This is the middle length of the seat that carries a gantry's guide rail and gear rack along a welded steel girder. Datum: mid-length, on the face that rail and rack lie on, with y pointing away from the cutting field.

- Girder: top face 24.5 below the datum, 200 wide, centred at y −22. Its edges are rounded to 24, so its flat ends at y 54.
- Rail: 28 wide, centred at y 46, M8 screws every 80 from x 0.
- Rack: back at y −58, M6 screws at y −49, every 125 from x ±62.5.
- Both run on over further seats at each end.

The pinion drives with up to 4.3 kN along the rack and pushes rack and rail apart with about 1.7 kN. The cutting head's cross drive pushes the gantry sideways with up to 2.1 kN, either way. Both must lie straight without being aligned by hand. Our mill cuts 1.7 m in one setting. The girder warps as it is welded. Yearly need: 120.

Straightness has to be cut after the girder has stopped moving, so the seat is S235 flat bar, welded on first and milled in place. Its length of 1,680 fits one setting of the mill. For the next length the girder is moved on and set by the walls and floor already cut, so that rail and rack cross the joint without a step.

The cutter leaves a channel 3 deep, from y −58 to y 60. The two walls are the datum shoulders: the rack's back is pushed against one and the rail's outer side against the other. The pinion's separating force presses each part onto its own wall, so the screws need not hold them against it. The cross drive's 2.1 kN can push a rail off its wall, and there the screws do hold it: tightened to 25 N m, an M8 clamps with about 15 kN and holds 2.2 kN at a friction of 0.15, and at least two lie under the gantry's blocks.

The bar is 140 wide, which leaves walls of 12 and 10 outside the channel. Its outer edge hangs 16 past the girder's flat, where the rounded corner leaves a gap of 6; that seam is filled as a groove weld, since a plain fillet would not bridge it. Under the channel there are 24.5 of steel. The M8 threads are 14 deep and the M6 threads 15; their drilled holes end at least 7.5 above the girder. There are 21 for the rail and 14 for the rack, all inside this length, so no screw falls on a joint.

CAD program (FreeCAD, mm):

```python
"""Rail seat."""

import FreeCAD as App
import Part
from FreeCAD import Vector

DOWN = Vector(0, 0, -1)


def both(size, middle=0):
    return (middle - size, middle + size)


def row(count, pitch, middle=0):
    return [middle + pitch * (k - (count - 1) / 2) for k in range(count)]


PITCH = {3: 0.5, 4: 0.7, 5: 0.8, 6: 1, 8: 1.25, 10: 1.5, 12: 1.75, 24: 3}
TAP_DRILL = {3: 2.5, 4: 3.3, 5: 4.2, 6: 5, 8: 6.8, 10: 8.5, 12: 10.2, 24: 21}
SHOULDER = 3
Y_RANGE = (-2125, 2045)
SEAT_T = 24.5
SEAT_W = 140
SEAT_JOINT = 840
SEAT_Y = 1222
GUIDES = {"Y": dict(w=28, pitch=80, count=61)}
RACK_W = 22
RACK_PITCH = 125
RACK_HOLE = 13
RACKS = {"Y": (4540, 36)}  # length, screws
STOP = (60, 36, 38)
STOP_SCREWS = both(10)
TRACK_BUFFER = (34, 30)
Y_RAIL, Y_RACK = 1268, 1186
SEAT_CHANNEL = (Y_RACK - RACK_W - SEAT_Y, Y_RAIL + GUIDES["Y"]["w"] / 2 - SEAT_Y)
CARRIAGE_X = (-60, 560)
Y_STOP_Y = 1218
Y_STOP_X = (Y_RANGE[1] - Y_RANGE[0] + CARRIAGE_X[1] - CARRIAGE_X[0] + STOP[0]) / 2 + TRACK_BUFFER[1]


def block(x, y, z):
    return Part.makeBox(x[1] - x[0], y[1] - y[0], z[1] - z[0], Vector(x[0], y[0], z[0]))


def holes(shape, d, points, way, depth):
    return shape.cut([Part.makeCylinder(d / 2, depth, p, way) for p in points])


def tapped(shape, size, points, way, depth):
    """Blind threads, drilled two pitches deeper."""
    shape = holes(shape, TAP_DRILL[size], points, way, depth + 2 * PITCH[size])
    return holes(shape, size, points, way, depth)


def guide_holes(axis, middle=0):
    return row(GUIDES[axis]["count"], GUIDES[axis]["pitch"], middle)


def rack_holes(axis):
    return row(RACKS[axis][1], RACK_PITCH)


span = both(SEAT_JOINT)


def within(xs):
    return [x for x in xs if min(span) < x < max(span)]


stops = within(x + d for x in both(Y_STOP_X) for d in STOP_SCREWS)
rail_points = [Vector(x, Y_RAIL - SEAT_Y, 0) for x in within(guide_holes("Y"))]
stop_points = [Vector(x, Y_STOP_Y - SEAT_Y, 0) for x in stops]
rack_points = [Vector(x, Y_RACK - RACK_HOLE - SEAT_Y, 0) for x in within(rack_holes("Y"))]

seat = block(span, both(SEAT_W / 2), (-SEAT_T, SHOULDER))
seat = seat.cut(block(span, SEAT_CHANNEL, (0, SHOULDER)))
seat = tapped(seat, 8, rail_points + stop_points, DOWN, 14)
seat = tapped(seat, 6, rack_points, DOWN, 15)

result = seat
Part.show(result)
```
